- Upper half of a one-way valve that lets filtered air into a solvent bottle. It provides the seat that a rubber disc closes against.
- Heights from the top face of the lower half's body, upward.
- Lower half: spigot Ø9.2 up to 5.9, then Ø8.4 to its end at 7.1; bore Ø7.2; a central pip with its tip at 5.7.
- Disc: Ø6.8 x 0.5, resting on the pip. Its rim must be held 0.3 lower than its centre.
- Permanent airtight joint; the spigot's end should stop it.
- Above: a filter with a male Luer lock, cone tip Ø3.95 at 10.2, 6% taper; thread Ø8 with Ø7 crests, two starts, lead 5; sleeve end at 12.4. Users also fit their own Luer filters.
- Gripped by hand while filters are changed, 0.1 N·m. The flow direction must be visible.
- Made at 20,000 a year; vapour may reach it.

The seat's height decides how the valve behaves. The disc's centre is lifted to 5.7 + 0.5 = 6.2, so the seat must lie at 5.9. The spigot stops on the socket floor at 7.1, and the seat ring therefore hangs 1.2 below that floor. It is flat from Ø5.1 to 6.1 and reaches into the spigot's bore. The floor behind it backs the disc when the bottle's pressure pushes up.

The part is injection moulded in PP, which welds to a PP lower half. The socket is Ø9.3 for an easy start, then Ø8.9, so the Ø9.2 spigot melts its way in over 1 mm. The space round the spigot's Ø8.4 end traps the flash.

The upper end is a standard female Luer: mouth Ø4.3, 8 deep, lugs 7.78 across on a Ø6.4 hub. Eight ribs give grip for filter changes, and one has an arrow pointing away from the Luer. The mould splits lengthwise, with a pin from each end.

CAD program (CadQuery, mm):

```python
"""Valve inlet. Z = 0 is its lower face, 0.3 above the lower half's body, from which the brief counts its heights."""

from math import asin, pi, radians, tan
import cadquery as cq

DRAFT = tan(radians(0.6))
LUER_TAPER = 0.06
LUER_MOUTH = 4.3
LUER_DEPTH = 8
LOCK_CREST = 7
LOCK_LEAD = 5
LUG_D, LUG_W, LUG_T = 7.78, 3, 1.2  # Luer lock lugs; thickest, at the thread's crest
LUG_MID = LUG_T - LOCK_LEAD * asin(LUG_W / LOCK_CREST) / (2 * pi)
FLANK = tan(radians(30))
SHEAR, WELD_PLAY = 0.3, 0.1  # ultrasonic shear joints, on the diameter: what melts; play of the lead-in
BODY_D = 11.7
BODY_L = 8.3
STEP_D = 9
STEP_L = 1.6
HUB_D = 6.4
HALF_L = 16.3
GRIPS = 8
GRIP_D = 12.5
GRIP_W = 2.4
GRIP_Z = 1.2
GRIP_FLANK = 47  # lets the slanted ribs leave a split mould
ARROW_Z, ARROW_L, ARROW_W, ARROW_DEPTH = 3, 2.8, 1.7, 0.25
SPIGOT_D = 9.2
SOCKET_L = 6.8
THROAT_D = 3
TRAP_L = 1.2
WELD_L = 1
SEAT_D, SEAT_W, SEAT_H = 5.6, 0.5, 1.2  # reaches into the spigot, whose bore centres the disc


def turned(*corners):
    """Revolves an outline of (diameter, z) about Z."""
    return (
        cq.Workplane("XZ")
        .polyline([(d / 2, z) for d, z in corners])
        .close()
        .revolve(360, (0, 0), (0, 1))
    )


def female_luer_lock(body, mouth, end):
    """Two lugs on Y that lie on the thread's flank, the socket, and the throat below it."""
    flank = [(d / 2, FLANK * (d - LOCK_CREST) / 2 - LUG_MID - LOCK_LEAD / 4) for d in (HUB_D - 1, LUG_D)]
    helix = cq.Wire.makeHelix(LOCK_LEAD, LOCK_LEAD / 2, LUG_D / 2)
    lug = (
        cq.Workplane("XZ")
        .polyline(flank + [(r, z + 2) for r, z in flank[::-1]])
        .close()
        .sweep(cq.Workplane(obj=helix), isFrenet=True)
        .intersect(
            cq.Workplane(origin=(0, 0, -LOCK_LEAD))
            .box(LUG_W, 2 * LUG_D, LOCK_LEAD, centered=(True, True, False))
        )
        .translate((0, 0, mouth))
    )
    bottom = mouth - LUER_DEPTH
    socket = turned((0, mouth), (LUER_MOUTH, mouth), (LUER_MOUTH - LUER_TAPER * LUER_DEPTH, bottom),
                    (THROAT_D, bottom - 0.4), (THROAT_D, end), (0, end))
    return body.union(lug).union(lug.rotate((0, 0, 0), (0, 0, 1), 180)).cut(socket)


def valve_shell(flow):
    """What both halves share: ribbed body, flow arrow (1: toward the Luer) and female Luer lock."""
    step = BODY_L + STEP_L
    tip, root = GRIP_W / 2, GRIP_W / 2 + tan(radians(GRIP_FLANK))
    rib = (
        cq.Workplane("XY")
        .polyline([(GRIP_D / 2 - 1, -root), (GRIP_D / 2, -tip), (GRIP_D / 2, tip), (GRIP_D / 2 - 1, root)])
        .close()
        .extrude(step)
        .intersect(turned((0, 0), (GRIP_D - 2 * GRIP_Z, 0), (GRIP_D + 2 * (step - GRIP_Z), step), (0, step)))
    )
    shell = cq.Workplane("XY").circle(BODY_D / 2).extrude(HALF_L)
    for i in range(GRIPS):
        shell = shell.union(rib.rotate((0, 0, 0), (0, 0, 1), 360 * i / GRIPS))

    around_hub = (
        turned((GRIP_D + 1, BODY_L - 0.05), (STEP_D, BODY_L + 0.05), (STEP_D, step - 0.1), (HUB_D, step),
               (HUB_D, HALF_L), (GRIP_D + 1, HALF_L))
        .edges(cq.selectors.NearestToPointSelector((0, 0, step - 0.1)))
        .fillet(0.3)
        .edges(cq.selectors.NearestToPointSelector((0, 0, step)))
        .fillet(0.7)
    )

    half = [(0.3, -ARROW_L / 2), (0.3, 0.2), (ARROW_W / 2, 0.2)]
    arrow = (
        cq.Workplane("XZ", origin=(0, -GRIP_D / 2, ARROW_Z))
        .transformed(rotate=(0, 0, 90 - 90 * flow))
        .polyline(half + [(0, ARROW_L / 2)] + [(-x, z) for x, z in half[::-1]])
        .close()
        .extrude(-ARROW_DEPTH)
    )
    return female_luer_lock(shell.cut(around_hub).cut(arrow), HALF_L, SOCKET_L)


seat, step = SOCKET_L - SEAT_H, SOCKET_L - TRAP_L - WELD_L
guide, weld = SPIGOT_D + WELD_PLAY, SPIGOT_D - SHEAR
inlet = (
    valve_shell(-1)
    .cut(turned((0, 0), (guide + 0.5, 0), (guide + 2 * DRAFT * step, 0.3), (guide, step - 0.2), (weld, step),
                (weld, SOCKET_L), (0, SOCKET_L)))
    .union(turned((SEAT_D - 2 * SEAT_W, SOCKET_L), (SEAT_D - SEAT_W, seat), (SEAT_D + SEAT_W, seat),
                  (SEAT_D + 2 * SEAT_W, SOCKET_L)))
)

result = inlet
```
